- Lines the chamber round a centrifuge rotor and keeps spills off the motor and electronics below. It bears no burst; a steel ring behind it does.
- Datum: rotor axis; heights from the bench.
- Guard ring: bore 202 mm, outside 212 mm, top at 178. At the rear a screw tip stands 1 mm inside the bore at 165.
- Housing deck: underside at 180.5, opening 203 mm; it presses the bowl down.
- Rim seal: pushed on from above, its slot runs from radius 97.8 to 99.1 mm and bottoms at 186.
- Rotor: 173 mm across, lowest point at 118.
- Motor: 80 mm across, top at 117, swaying slightly on rubber. Its cover has a skirt of 102 mm bore that ends at 111.
- Cooling air rises round the motor into the chamber.
- Worst spill: 24 tubes of 2 ml. Wiped with 70% ethanol.
- 2,000 a year.

The bowl has to hold liquid yet let air in round a moving motor. Its floor therefore has an 88 mm eye, 4 mm clear of the motor all round, with a collar that stands 5 mm above the floor. The collar reaches 1 mm higher than the edge of the motor cover's skirt, so air takes a bent path and drips do not fall straight in. Up to the collar the floor holds about 100 ml, twice the 48 ml of a full load.

PP stands up to ethanol and is cheap to injection-mould at this number. Walls are 2 mm with 1° of draft, and the floor's inner corner has an 8 mm radius that a cloth can reach. Outside, the wall stays clear of the screw tip in the ring.

A 2.5 mm lip fills the space between ring and deck, so the bowl needs no screws. A step below it centres the bowl in the ring with 0.3 to 0.4 mm of play. Above the lip a 2 mm edge spreads the seal's narrower slot, which then grips.

The model, in FreeCAD:

```python
"""Bowl."""

from math import radians, sin, tan

import FreeCAD as App
import Part
from FreeCAD import Vector

DECK = 184
WALL = 3.5
RING_R = 101
RING_T = 5
RING_TOP = 178
BOWL_R, BOWL_WALL, BOWL_FLOOR, BOWL_RIM, BOWL_EYE = 97.5, 2, 105, 186, 44


def turned(*outline):
    """A solid of revolution about Z from corners (r, z), or (r, z, fillet)."""
    body = rounded(*outline).revolve(Vector(0, 0, 0), Vector(0, 0, 1), 360)
    if body.Volume < 0:
        body.reverse()
    return body


def rounded(*corners):
    """A face in the XZ plane from corners (x, z), or (x, z, fillet)."""
    points = [Vector(c[0], 0, c[1]) for c in corners]
    bends = []
    for i, (corner, p) in enumerate(zip(corners, points)):
        if len(corner) == 2:
            bends.append((p,))
            continue
        r = corner[2]
        u = (points[i - 1] - p).normalize()
        v = (points[(i + 1) % len(points)] - p).normalize()
        half = u.getAngle(v) / 2
        middle = p + (u + v).normalize() * (r / sin(half) - r)
        bends.append((p + u * (r / tan(half)), middle, p + v * (r / tan(half))))
    edges = []
    for i, bend in enumerate(bends):
        edges.append(Part.LineSegment(bends[i - 1][-1], bend[0]).toShape())
        if len(bend) == 3:
            edges.append(Part.Arc(*bend).toShape())
    return Part.Face(Part.Wire(edges))


draft, seat, w = tan(radians(1)), DECK - WALL, BOWL_WALL
low = BOWL_R - (BOWL_RIM - BOWL_FLOOR) * draft

result = turned((BOWL_EYE, BOWL_FLOOR + 7), (BOWL_EYE + 0.1, BOWL_FLOOR, 2), (low + w, BOWL_FLOOR, 10), (BOWL_R + w - 0.2, RING_TOP - 3, 0.6), (RING_R - 0.4, RING_TOP - 2), (RING_R - 0.3, RING_TOP),
                (RING_R + RING_T, RING_TOP), (RING_R + RING_T, seat), (BOWL_R + w, seat), (BOWL_R + w - 0.1, BOWL_RIM), (BOWL_R, BOWL_RIM),
                (low, BOWL_FLOOR + w, 8), (BOWL_EYE + w + 0.2, BOWL_FLOOR + w, 1), (BOWL_EYE + w, BOWL_FLOOR + 7))
Part.show(result)
```
